Design the lid of a car charger's control box. Measure from the base rim's centre, z up. The base is 240 x 90 mm. Its sealed room, 208 x 90 outside with corners of 6 mm radius, has a tongue 1.8 mm high and 1.3 thick, 1.5 inside that outline, which presses a 2.5 mm gasket. Inner walls at y = ±35.5 reach the rim. M3 screws rise at (0, ±34) and (±92, ±34) through posts that reach the rim, each with an O-ring, 8 mm outside, in its top for the lid to press. A board, top at z = 2, hangs under the lid, screwed at x = -53, 16 and 71, y = ±22.5. Its touch pad at (-43.5, 0) works through the roof. Three light arcs, 22 mm across, show at the centre and an 18 x 34 window at (52, 0); a 0.5 mm film, 203 x 66, lies on top. Keep 60 mm open beyond x = 104 for a wall hook. A tyre presses with 0.22 MPa. Rain; 230 V inside; 20,000 a year.

The tyre decides the structure. PC-ABS V0 insulates, and 20,000 a year suit injection moulding.

The lid's own inner walls stand on the base's at y = ±35.5. Between them nine beams, 2.6 mm wide and 7.5 deep, stiffen a roof of 3.5 mm under the film. The worst beam, beside the light arcs, carries a 25 mm strip: 0.22 x 25 x 71² / 8 = 3,470 N·mm. With the 14 mm of roof left there, that is about 49 MPa against a yield of 55, so it needs a load test. The beams are spaced round pad, arcs and window, and end 0.5 mm above the board.

The gasket groove is 3.8 mm deep. The 1.8 mm tongue leaves 2.0 mm for a 2.5 mm gasket, a squeeze of 20%.

Six bosses are cored for brass inserts, which give the M3 screws metal threads. A 64 mm notch clears the hook; the other end has one too.

CAD program (CadQuery, mm):

```python
"""Lid. Here z = 0 is the base's underside; the base's rim, from which the brief measures, is at z = 36."""

from math import radians, tan
import cadquery as cq

DRAFT, PIN_DRAFT = 1, 0.6
PCB = 1.6
BOX_L, BOX_W, BOX_H, SPLIT = 240, 90, 50, 36
END = 104
CHEEK = 3.2
CORNER = 6
LID_R, NOTCH_W, CEILING = 10, 64, 46
BEAMS, BEAM_W, BEAM_H = (-72, -53, -34, -16, 16, 24.5, 33, 71, 79.5), 2.6, 7.5  # carry a car's wheel to the doubled walls
GROOVE_IN = 1.2
GROOVE_W = 2.2
GROOVE_H = 3.8
RIM = 4.8
TOWER_X = 92
TOWER_Y = 34
TOWER_D = 10
TOWERS = [(x, y) for x in (-TOWER_X, 0, TOWER_X) for y in (-TOWER_Y, TOWER_Y)]
LINER_Y = 35.5
RIB = 1.7
PANEL_L, PANEL_W, PANEL_T = 203, 66, 0.5
RING_R = 11
RING_W = 4
RING_GAP = 3.4
RING_TURN = 105
WINDOW_X = 52
WINDOW_L = 18
WINDOW_W = 34
FACE_Z = 36.4
FACE_HOLES = [(x, y) for x in BEAMS[1::3] for y in (-22.5, 22.5)]


def pad(root, tip, *outlines, draft=DRAFT):
    """A pad or pocket along z that has the outlines at its root and narrows toward its tip."""
    plane = cq.Plane((0, 0, root), (1, 0, 0), (0, 0, tip - root))
    return cq.Workplane(plane).placeSketch(*outlines).extrude(abs(tip - root), taper=draft)


def post(d, root, tip, at):
    """Round posts or cored holes along z, d across at the tip and wider at the root."""
    radius = d / 2 + abs(tip - root) * tan(radians(PIN_DRAFT))
    return pad(root, tip, cq.Sketch().push(at).circle(radius), draft=PIN_DRAFT)


def pilot(screw_d, mouth, floor, at):
    """Cored holes for tapping screws."""
    return post(0.82 * screw_d - 2 * abs(floor - mouth) * tan(radians(PIN_DRAFT)), mouth, floor, at)


def oblong(length, width, radius=0, at=((0, 0),)):
    outline = cq.Sketch().push(at).rect(length, width).reset()
    return outline.vertices().fillet(radius).reset() if radius else outline


def seam(inset):
    return oblong(2 * (END - inset), BOX_W - 2 * inset, CORNER - inset)


def bays(width, radius=0, ends=(-1, 1)):
    """The open rooms beyond the end walls."""
    return oblong(40, width, radius, [(end * (END + 20), 0) for end in ends])


def liners():
    return oblong(2 * TOWER_X, RIB, at=[(0, -LINER_Y), (0, LINER_Y)])


def lid_blank(inset=0, top=BOX_H, radius=LID_R, length=BOX_L):
    blank = pad(SPLIT, top, oblong(length, BOX_W - 2 * inset))
    return blank.edges(">Z").edges("<Y or >Y").fillet(radius)


def arcs(play=0):
    gaps = [
        cq.Location((0, 0, 0), (0, 0, 1), RING_TURN + k * 120) * cq.Location((RING_R, 0, 0))
        for k in range(3)
    ]
    return (
        cq.Sketch()
        .circle(RING_R + play)
        .circle(RING_R - RING_W - play, mode="s")
        .push(gaps)
        .rect(RING_R, RING_GAP - 2 * play, mode="s")
        .reset()
        .clean()
    )


def openings():
    return arcs(0.15), oblong(WINDOW_L + 0.3, WINDOW_W + 0.3, 1.5, [(WINDOW_X, 0)])


room = pad(SPLIT, BOX_H, seam(RIM), bays(BOX_W)).intersect(
    lid_blank(CHEEK, CEILING, LID_R - CHEEK, BOX_L + 2)
)
beams = oblong(BEAM_W, BOX_W - 2 * RIM + 1, at=[(x, 0) for x in BEAMS])

lid = (
    lid_blank()
    .cut(pad(SPLIT, BOX_H, bays(NOTCH_W, 3)))
    .cut(pad(SPLIT, SPLIT + GROOVE_H, seam(GROOVE_IN)))
    .union(pad(SPLIT + GROOVE_H, SPLIT, seam(GROOVE_IN + GROOVE_W)))
    .cut(room)
    .cut(pad(BOX_H, BOX_H - PANEL_T, oblong(PANEL_L + 0.4, PANEL_W + 0.4, 3.2)))
    .cut(pad(CEILING, BOX_H, *openings(), draft=PIN_DRAFT))
    .union(pad(CEILING + 0.5, SPLIT, liners(), draft=PIN_DRAFT))
    .union(pad(CEILING, CEILING - BEAM_H, beams, draft=PIN_DRAFT))
    .union(post(TOWER_D - 0.4, CEILING + 1, SPLIT, TOWERS))
    .cut(post(3.8, SPLIT, CEILING, TOWERS))  # 4 at the mouth, for M3 heat-set inserts
    .union(post(5, CEILING, FACE_Z + PCB, FACE_HOLES))
    .cut(pilot(2.2, FACE_Z + PCB, CEILING + 0.7, FACE_HOLES))
)

result = lid
```
